- Carries a 16 mm shaft that swings through part of a turn. Four blocks hold a heater's shaft, two hold a foot pedal's.
- Datum: the flat mounting face. The shaft's axis lies 28 mm above it, parallel to it.
- The seat offers two M6 threads 40 mm apart, on a line square to the shaft, with the shaft midway between them.
- A bought composite bush runs on the shaft: 18 mm outside, 17 mm long with its flange, flange 24 x 1 mm. It is pressed in from one end.
- Load: up to 200 N from the pedal, when foot and spring act together at one end.
- At the heater, a tube at 700 °C lies about 70 mm from the shaft's axis. At the pedal there are splinters and oil.
- 120 a year.

Two different jobs share one shaft size and one axis height, so one block serves both. It is a 20 mm slice of 60 x 45 aluminium bar: bar and saw give every outer face, and only holes remain to be made. A plastic block could soften beside the heater.

The bore is reamed to 18 mm for the press fit and chamfered where the bush enters. At 28 mm above the base it leaves 8 mm of metal overhead. The bush sits 16 mm deep, and at 200 N its pressure is only 200 / (16 x 16) = 0.8 MPa.

Two 6.6 mm holes run down through the full 45 mm, one on each side of the bore, with 7.7 mm of wall between. The screws therefore clamp the whole block in compression. It is left bare, since oil and splinters do aluminium no harm here.

CAD program (build123d, mm):

```python
"""Bearing block.

The origin is the middle of the block: the mounting face lies at z = -22.5, and the shaft runs along x at z = 5.5.
"""

from build123d import *

UP = (0, 0, 1)
RIGHT = (1, 0, 0)
BACK = (0, 1, 0)


def flat(w, h):
    return {"type": "rect", "w": w, "h": h}


CLEAR = {3: 3.4, 4: 4.5, 5: 5.5, 6: 6.6, 8: 9, 10: 11, 12: 13.5, 16: 17.5, 20: 22}
GUIDE_BUSH = (16, 18, 17, 24, 1)  # bore, outside, length, flange, its thickness
BEARING_BAR, BEARING_WIDTH, BEARING_RISE, BEARING_SCREWS = flat(60, 45), 20, 28, (-20, 20)
SECTION_PLANES = {"X": Plane.YZ, "Y": Plane.ZX, "Z": Plane.XY}
HANGING = (Align.CENTER, Align.CENTER, Align.MAX)


def at(x, y, z, way=UP):
    """A place whose z points that way."""
    return Plane((x, y, z), x_dir=BACK if way[0] else RIGHT, z_dir=way).location


def stock(section, axis, start, end):
    """Extrudes a stock section along an axis."""
    kind, wall = section["type"], section.get("wall")
    with BuildSketch(SECTION_PLANES[axis].offset(start)) as outline:
        if kind in ("round", "tube"):
            Circle(section["d"] / 2)
            if wall:
                Circle(section["d"] / 2 - wall, mode=Mode.SUBTRACT)
        elif kind == "rect":
            Rectangle(section["w"], section["h"])
        elif kind == "box":
            RectangleRounded(section["w"], section["h"], section["r"])
            RectangleRounded(section["w"] - 2 * wall, section["h"] - 2 * wall, section["r"] - wall, mode=Mode.SUBTRACT)
        elif kind == "channel":
            Rectangle(section["w"], section["h"], align=(Align.CENTER, Align.MIN))
            with Locations((0, wall)):
                Rectangle(section["w"] - 2 * wall, section["h"], align=(Align.CENTER, Align.MIN), mode=Mode.SUBTRACT)
        else:
            Rectangle(section["w"], section["h"], align=Align.MIN)
            with Locations((wall, wall)):
                Rectangle(section["w"], section["h"], align=Align.MIN, mode=Mode.SUBTRACT)
    extrude(outline.sketch, amount=end - start)


def holes(d, depth, face, points):
    """Holes into a face that looks that way."""
    with Locations(*[at(*p, face) for p in points]):
        Cylinder(d / 2, depth, align=HANGING, mode=Mode.SUBTRACT)


def countersinks(d, face, points):
    with Locations(*[at(*p, face) for p in points]):
        Cone(1, d / 2, d / 2 - 1, align=HANGING, mode=Mode.SUBTRACT)


def about(size, centre=0):
    return centre - size / 2, centre + size / 2


with BuildPart() as bearing:
    stock(BEARING_BAR, "X", *about(BEARING_WIDTH))
    mouth = (BEARING_WIDTH / 2, 0, BEARING_RISE - BEARING_BAR["h"] / 2)
    holes(GUIDE_BUSH[1], BEARING_WIDTH, RIGHT, [mouth])
    countersinks(GUIDE_BUSH[1] + 1, RIGHT, [mouth])
    with Locations(*[(0, y) for y in BEARING_SCREWS]):
        Hole(CLEAR[6] / 2)

result = bearing.part
```
